Each motor has two of these, 4,000 a year in all. They take 0.8 A from the supply leads through the plastic brush cap to the brush springs. Distances run from the cap's front face; sideways ones from the motor's mid-plane.

- Slot: 2.4 × 0.5 mm, through 3.3 mm of plastic, centred 8 mm to the side, in a plane 8 mm above the axis. Its first 1.8 mm is 1.2 mm wider toward the mid-plane.
- Spring foot: soldered to the terminal's underside, 3.3 to 6.3 mm in front of the cap and 1.25 to 3.25 mm to the side.
- Load: the brush presses with 0.24 N at the height of the axis.
- Housing: live steel-to-terminal contact must be impossible; its bore in front of the cap is 24.5 mm.
- Lead: AWG28, soldered behind the cap, with a sleeve gripping 3 mm. Pushing or pulling it must not shift the terminal.
- Air at 0 to 60 °C, with conductive brush dust.

Everything the terminal meets lies in one plane, so it is a flat piece of 0.5 mm brass, laser cut without bends. Tin on it helps both solder joints. The same piece, turned over, serves the other side.

In front of the cap, the body steps 1.2 mm toward the mid-plane. Straight on, its outer corner would lie √(9.2² + 8.25²) = 12.4 mm from the axis, inside the housing's steel at 12.25 mm. Stepped, it lies at 11.5 mm and has about 0.75 mm of air.

That step also forms a shoulder, which stops in the wide part of the slot when the lead is pulled. Behind the cap, the edges are staked out by 0.35 mm on each side, so the terminal cannot be pushed in.

An arm and a post, both 2 mm wide, reach the spring's foot. The brush bends the arm with 0.24 × 8 = 1.9 N·mm, or 23 MPa, which brass carries easily. The tab stands 5 mm out, with a 1 mm hole for the lead.

CAD program (FreeCAD, mm):

```python
"""Terminal. A cranked post for the brush spring, a shoulder inside the cap, and a solder tab whose edges are staked down outside it.

x = 0 is the middle of the slot, 8 mm from the motor's mid-plane, which lies toward -x.
y = 0 is the cap's front face, and the tab points to +y.
"""

import FreeCAD as App
import Part
from FreeCAD import Vector

EDGE = 0.3
HOUSING_L = 39.1
PLATE_T = 2.4
COMMUTATOR_D = 6.5
CAP_PROUD = 2
CAP_SUNK = 1.3
TAB_LUG = 0.7
TERMINAL_OFF, TERMINAL_W, TERMINAL_T = 8, 2.4, 0.5
TAB_L, TAB_HOLE, TERMINAL_JOG, JOG_L, JOG_SUNK, POST_W, ARM_CLEAR = 5, 1, 1.2, 1.8, 0.6, 2, 0.6
BRUSH_X = 35.4
BRUSH_L = 3
BRUSH_H = 2
FOOT_FREE = 2
CAP_L = CAP_SUNK + CAP_PROUD
CAP_X = PLATE_T + HOUSING_L - CAP_SUNK
BRUSH_BACK = COMMUTATOR_D / 2 + BRUSH_H
FOOT_END = BRUSH_BACK - FOOT_FREE - POST_W
POST_L = CAP_X - BRUSH_X + BRUSH_L / 2
staked = True

half, post, arm = TERMINAL_W / 2, FOOT_END - TERMINAL_OFF, -ARM_CLEAR - POST_W
bottom = -TERMINAL_T / 2

points = [(half, CAP_L + TAB_L), (-half, CAP_L + TAB_L), (-half, JOG_L), (-half - TERMINAL_JOG, JOG_L),
          (-half - TERMINAL_JOG, -ARM_CLEAR), (post, -ARM_CLEAR), (post, -POST_L),
          (post + POST_W, -POST_L), (post + POST_W, arm), (half - TERMINAL_JOG, arm),
          (half - TERMINAL_JOG, JOG_SUNK), (half, JOG_SUNK)]
outline = Part.makePolygon([Vector(x, y, bottom) for x, y in points + points[:1]])
terminal = Part.Face(outline).extrude(Vector(0, 0, TERMINAL_T))

# the upright edges are the ones centred on z = 0
corners = [e for e in terminal.Edges
           if abs(e.CenterOfMass.z) < 1e-6 and e.CenterOfMass.y > CAP_L + TAB_L - 1e-6]
terminal = terminal.makeFillet(TERMINAL_W / 3, corners)
corners = [e for e in terminal.Edges
           if abs(e.CenterOfMass.z) < 1e-6 and e.CenterOfMass.y < JOG_L - EDGE]
terminal = terminal.makeFillet(EDGE, corners)

terminal = terminal.cut(Part.makeCylinder(TAB_HOLE / 2, TERMINAL_T, Vector(0, CAP_L + TAB_L - half, bottom)))

if staked:
    lugs, notches = [
        [Part.makeBox(TAB_LUG, TAB_LUG, TERMINAL_T, Vector(x - TAB_LUG / 2, foot, bottom)) for x in (-half, half)]
        for foot in (CAP_L, CAP_L + TAB_LUG)]
    terminal = terminal.multiFuse(lugs).cut(notches)

result = terminal.removeSplitter()
Part.show(result)
```
